In a rescue robot's wheel units, eight gears a year drive 6 mm wheel axles at 75 rpm, each meshing at 32 mm centre distance with one or two nylon gears of module 1, 20 degrees and 6 mm width that turn at the same speed. Measured outward from the inner side plate's face, screw heads stand up to 1.65 mm, the mating teeth lie from 2.2 to 8.2 mm, a loose 2 × 12 mm cross pin sits in the axle at 3.8 mm, and the outer bearing begins at 13.1 mm, with an inner ring of 8.2 mm diameter and an outer ring that starts at 11.7 mm diameter. The torque peaks at 1.2 N m, the gear must come off by hand, and no oil is wanted.

Equal speed at 32 mm centres means 32 teeth of module 1. The peak of 1.2 N m puts 75 N on a tooth, or 35 MPa at its root, which acetal stands, and it runs dry against nylon.

The cross pin drives the gear through a slot in its back, 2.1 mm wide and 2.6 mm deep. Each end of the pin presses with 1,200 / (2 × 4.5) = 133 N on about 6 mm², or 22 MPa. The slot is 14 mm long and ends inside the gear's body, so the pin can't slide out.

Toward the bearing, a 13 mm hub ends in a 10 mm nose, 1 mm long, that meets the inner ring and clears the outer one. With 10.6 mm in all, the gear is held between pin and bearing with 0.3 mm of play and needs no screw. It is turned, hobbed, and slotted on the mill.

The model, in CadQuery:

```python
"""Axle gear. Its slotted back is z = 0, 2.2 mm out from the inner side plate's face; z points outward, to the outer bearing."""

import math
import cadquery as cq

EDGE = 0.3  # lead-in of seats and spigots
MODULE, TEETH, GEAR_W, BACKLASH = 1, 32, 6, 0.2
GEAR_L, GEAR_HUB_D, THRUST_D, THRUST_L = 10.6, 13, 10, 1
PIN_SLOT_W = 2.1
GEAR_SLOT_L, GEAR_SLOT_DEEP = 14, 2.6
AXLE_D = 6


def polar(radius, degrees):
    return radius * math.cos(math.radians(degrees)), radius * math.sin(math.radians(degrees))


def gear_outline(teeth, backlash, phase=0, module=MODULE):
    """Involute teeth of 20 degrees; one stands at the angle phase."""
    pitch = module * teeth / 2
    base, root, tip = pitch * math.cos(math.radians(20)), pitch - 1.25 * module, pitch + module
    involute = lambda r: math.tan(a := math.acos(min(base / r, 1))) - a
    half = lambda r: math.degrees((math.pi * module / 2 - backlash) / 2 / pitch + involute(pitch) - involute(r))
    step = 360 / teeth
    outline = cq.Workplane("XY").moveTo(*polar(root, phase - half(root)))
    for a in (phase + k * step for k in range(teeth)):
        outline = (
            outline
            .threePointArc(polar(pitch, a - half(pitch)), polar(tip, a - half(tip)))
            .threePointArc(polar(tip, a), polar(tip, a + half(tip)))
            .threePointArc(polar(pitch, a + half(pitch)), polar(root, a + half(root)))
            .threePointArc(polar(root, a + step / 2), polar(root, a + step - half(root)))
        )
    return outline.close()


gear = (
    cq.Workplane("XY")
    .circle(GEAR_HUB_D / 2)
    .extrude(GEAR_L - THRUST_L)
    .faces(">Z")
    .workplane()
    .circle(THRUST_D / 2)
    .extrude(THRUST_L)
    .union(gear_outline(TEETH, BACKLASH).extrude(GEAR_W))
    .faces(">Z")
    .workplane()
    .hole(AXLE_D)
)
gear = (
    gear.edges("%CIRCLE")
    .filter(lambda e: abs(2 * e.radius() - AXLE_D) < 1e-4)
    .chamfer(EDGE)
)
pin_slot = cq.Workplane("XY").slot2D(GEAR_SLOT_L, PIN_SLOT_W).extrude(GEAR_SLOT_DEEP)

result = gear.cut(pin_slot)
```
